- Seals a solar cable into a connector housing to IP67, outdoors, −40 to +70 °C, for 25 years.
- Datum: the flat flange it rests on, deep in the housing; distances run out along the cable.
- Housing seat: a bore of 10.6 to 10.7 mm, from 0 to 3.9 mm, then flaring to 11.1 mm at 4.5 mm.
- Clamp ring: starts at 4.5 mm with a 9.3 mm hole, which narrows to 8.6 mm at 10.3 mm, where its claws begin. Its fingers close inward by up to 0.5 mm a side at their tips.
- Cable: sheath 5.7 mm across; the seal is slid along it by hand.
- Water can come along the sheath or along the housing wall; both paths must close.
- The pull on the cable is carried by the clamp ring.
- 600,000 a year.

There are two leak paths, so the sleeve has two sealing zones. Silicone suits both, since it stays elastic from −40 °C to well above +70 °C. The part is compression moulded.

**On the sheath:** the bore is 5.3 mm, stretched over 5.7 mm. The sleeve is 9 mm across and 10.3 mm long, so it fills the clamp ring up to the claws, and the closing fingers press it onto the cable.

**In the housing:** a crest of 11.4 mm stands 2 to 2.5 mm from the flange. The rubber under it is 3.05 mm thick when free and has about 2.47 mm between sheath and bore, a squeeze of 19%. Sloped flanks lead to the 9 mm body on both sides, and the space beside them lets the rubber bulge instead of jamming.

The mould parts at the edge of the crest, so that no flash runs across the sealing face.

CAD program (CadQuery, mm):

```python
"""Cable seal. Drawn free; z = 0 on the flange it rests on, and the cable runs out toward -z. Its crest seals in the housing, with room to bulge on both sides."""

import cadquery as cq

ROOT_R = 0.4
SEAT_L = 4.5
SEAL_D, SEAL_BORE, CREST_D, CREST_FROM, CREST_TO, CREST_FLANK = 9, 5.3, 11.4, 2, 2.5, 0.8
CLAMP_L = 7
CLAW_L = 1.2
SEAL_L = SEAT_L + CLAMP_L - CLAW_L

seal = (
    cq.Workplane("XZ")
    .moveTo(SEAL_BORE / 2, 0)
    .lineTo(SEAL_D / 2, 0)
    .lineTo(SEAL_D / 2, CREST_FLANK - CREST_FROM)
    .lineTo(CREST_D / 2, -CREST_FROM)
    .lineTo(CREST_D / 2, -CREST_TO)
    .lineTo(SEAL_D / 2, -CREST_TO - CREST_FLANK)
    .lineTo(SEAL_D / 2, -SEAL_L)
    .lineTo(SEAL_BORE / 2, -SEAL_L)
    .close()
    .revolve(360, (0, 0), (0, 1))
    .faces("<Z")
    .edges(cq.selectors.RadiusNthSelector(-1))
    .fillet(ROOT_R)
)

result = seal
```
